- The sliding handle of a pipe vise's screw.
- It passes through an 11.3 mm cross hole in a screw head 19 mm in diameter, and must slide from one end to the other by hand.
- Each end carries a 20 mm steel ball, 17.5 mm long between its flats, with a 5.5 mm bore countersunk to 7 mm at the outer end. The balls stop the bar in the screw and must never come off.
- Datum: the bar's middle. With the bar slid right out, 200 N at the far ball's centre must give at least 26 N m about the screw.
- Oily hands, damp, and drops on concrete.
- 5,000 a year.

The torque sets the length. The shoulders stand 68.8 mm from the middle, so the bar slides 59.2 mm before a ball meets the screw. The other ball's centre is then 136 mm from the axis, and 200 N gives 27 N m.

At the screw's surface the bar bends with 200 N x 127 mm = 25 N m. In an 11 mm bar that makes about 194 MPa, which C45 carries even in its normalised state. The 11 mm also leaves 0.3 mm of play in the hole, so the bar slides freely.

Each end is turned down to a 5.4 mm tenon. The ball seats on the shoulder, and the tenon's end is peened into the countersink, where it spreads to 7 mm. That needs no thread to work loose. The tenons must stay soft for this, so the bar is not hardened. It is cut from bright bar and zinc plated before peening.

The part in OpenSCAD (millimetres):

```openscad
// Handle bar. As set: both tenons are peened into the balls' countersinks.

$fn = 96;

BAR_D = 11;
BALL_AT = 77;
PEEN_D = 7;
// flats, from the ball's centre
BALL_SEAT = 8.2;
BALL_END = 9.3;
TENON_D = 5.4;

shoulder = BALL_AT - BALL_SEAT;
end = BALL_AT + BALL_END;
half = [
    [BAR_D / 2, shoulder],
    [TENON_D / 2, shoulder],
    [TENON_D / 2, end - (PEEN_D - TENON_D) / 2],
    [PEEN_D / 2, end],
    [0, end]
];

rotate_extrude()
    polygon(concat(
        [for (i = [len(half) - 1 : -1 : 0]) [half[i][0], -half[i][1]]],
        half
    ));
```
